On a divider's right leg, this piece takes the push of the adjusting nut and lets the M5 adjusting screw slide through. The leg is 3 mm thick with a reamed 5 mm hole; its front face and the hole's axis are the datum. The screw crosses that axis at right angles, 5.2 mm in front of the face, and may lean by 0.7°. A sleeve around the screw, 7.8 mm across its end with a 5.1 mm bore, presses on the piece's side with up to 360 N. The piece must swivel freely through 31° as the leg swings, and stay in the leg for good. We need 10,000 a year.

A shouldered rivet with a tall head does this in one piece. I turn it from S355, which rivets well, and cross-drill it.

The head is 9.5 mm across and 10.5 mm high, so the sleeve's end lies within its height. The cross hole is 5.8 mm, which gives the leaning screw 0.4 mm on each side and still leaves the sleeve about 1 mm of metal to press on above and below the hole.

The journal is 4.94 mm in diameter and 3.1 mm long. A 3.1 mm tail passes through an M3 washer and is riveted over to 5 mm. The washer is clamped on the journal's shoulder and not on the leg, so 0.1 mm of end play remains and the post swivels. At 360 N the journal sees 360 x 5.2 / 11.8 = 160 MPa.

The part in CadQuery (millimetres):

```python
"""Guide post. The screw slides through it."""

import cadquery as cq

PLAY = 0.06  # of the running fits
EDGE = 0.3  # broken edges
LEG_T = 3
POST_HOLE = 5
POST_D = 9.5
POST_H, SCREW_RISE = 10.5, 5.2  # above the leg's face
GUIDE_HOLE = 5.8  # ISO 273 coarse clearance for M5: the thrust tilts the post and the screw, and the screw must not push the divider's points askew
JOURNAL_LENGTH = LEG_T + 0.1  # the riveted washer leaves the post free to swivel
TAIL_D, RIVET_D, RIVET_H = 3.1, 5, 1
WASHER_T = 0.5
cross_hole = GUIDE_HOLE

stud = (
    cq.Workplane("XY")
    .circle(POST_D / 2)
    .extrude(POST_H)
    .faces(">Z")
    .edges()
    .chamfer(EDGE)
    .faces("<Z")
    .workplane()
    .circle((POST_HOLE - PLAY) / 2)
    .extrude(JOURNAL_LENGTH)
    .faces("<Z")
    .workplane()
    .circle(TAIL_D / 2)
    .extrude(WASHER_T)
    .faces("<Z")
    .workplane()
    .circle(RIVET_D / 2)
    .extrude(RIVET_H)
    .faces("<Z")
    .edges()
    .fillet(RIVET_H - EDGE)
)

screw_hole = (
    cq.Workplane("YZ", origin=(0, 0, SCREW_RISE))
    .circle(cross_hole / 2)
    .extrude(POST_D, both=True)
)

result = stud.cut(screw_hole)
```
